- Joins the sheet panel at each end of a tugger robot to the chassis's top plate, so that the panel can be taken off.
- Datum: robot's centre line (x = 0), its middle (y = 0) and the top plate's underside (z = 0).
- The top plate is 4.8 mm thick. It has 5.5 mm holes at (±45, 380) and (±170, 345), reached only from above.
- The steel panel is 1.9 mm thick and stands upright, from 4.8 mm above the datum to 128 mm below it. Its inner face runs straight between (±67.7, 396.1), then slants through (±195, 355.1). Its bends have an inside radius of 1.9 mm.
- At one end of the robot a 3 mm camera plate hangs below, at y 371 to 374 and x −30 to 50. The camera's top is 14 mm under the datum.
- Load: the robot may push the panel against an obstacle with 320 N.
- Indoors, dry. 200 a year.

The screws can only come from above, so the rib has to bring its own threads. It is a flat strip of 4.76 mm S235, laser cut, with four tapped M5 holes. That thickness gives six turns of thread. A push at the panel's lower edge, 128 mm down, pries the rib about its rear edge, at least 13 mm from the screws: 320 × 128 / (4 × 13) = 790 N of pull on each screw, besides 320 / 4 = 80 N across it. The thread holds over 5 kN, which is ample, and no loose nuts are needed behind the panel.

The outer edge follows the panel's inner face, with the same 1.9 mm radius at the two bends, so the rib lies against the sheet and can be welded to it. It ends at x = ±195, which carries it past the outer screws.

The strip measures 32 mm from front to back. This leaves at least 13 mm from each hole's centre to an edge, and gives the camera plate a full seat to be welded under. The rib takes up 4.8 of the 14 mm above the camera.

The model, in OpenSCAD:

```openscad
// Nose rib. Its underside lies on z = 0 here; in place its top meets the top plate's underside, 4.76 higher.

$fn = 96;

T2 = 1.9;
T5 = 4.76;
HALF_W = 273;
SEAM_X = 215;
CHASSIS_PLAN = [[68, 398], [HALF_W, 332]];
NOSE_SCREWS = [[-170, 345], [-45, 380], [45, 380], [170, 345]];
NOSE_ANGLE = atan2(CHASSIS_PLAN[0].y - CHASSIS_PLAN[1].y, CHASSIS_PLAN[1].x - CHASSIS_PLAN[0].x);
ARC_STEPS = 24;
eps = 0.1;

// A whole outline from its +x half.
function mirrored(half) =
    concat(half, [for (i = [len(half) - 1 : -1 : 0]) [-half[i].x, half[i].y]]);

function unit(v) = v / norm(v);

// The points of a fillet at b, between its neighbours a and c in an anticlockwise polygon.
function fillet(a, b, c, r) =
    let (
        u = unit(a - b),
        v = unit(c - b),
        half_angle = acos(u * v) / 2,
        centre = b + unit(u + v) * r / sin(half_angle),
        turn = sign(cross(b - a, c - b)),
        start = atan2(turn * u.x, -turn * u.y),
        sweep = turn * (180 - 2 * half_angle)
    )
    [for (i = [0 : ARC_STEPS])
        let (t = start + sweep * i / ARC_STEPS)
        centre + r * [cos(t), sin(t)]];

// A polygon with one radius for each corner.
module outline(points, radii) {
    n = len(points);
    polygon([
        for (i = [0 : n - 1])
            each radii[i] > 0
                ? fillet(points[(i + n - 1) % n], points[i], points[(i + 1) % n], radii[i])
                : [points[i]]
    ]);
}

// Through holes in a piece of thickness t.
module holes(d, points, t) {
    for (p = points)
        translate([p.x, p.y, -eps])
            cylinder(d = d, h = t + 2 * eps);
}

// The point at x on the chassis's slanted facet.
function on_nose(x, by = 0) =
    [x, CHASSIS_PLAN[0].y - by / cos(NOSE_ANGLE) - (x - CHASSIS_PLAN[0].x) * tan(NOSE_ANGLE)];

end = on_nose(SEAM_X - 20, T2);
knee = CHASSIS_PLAN[0] - T2 * [tan(NOSE_ANGLE / 2), 1];

module rib() {
    difference() {
        linear_extrude(T5)
            outline(
                mirrored([knee - [0, 32], end - [0, 32], end, knee]),
                [5, 3, 0, T2, T2, 0, 3, 5]
            );
        holes(5, NOSE_SCREWS, T5);
    }
}

rib();
```
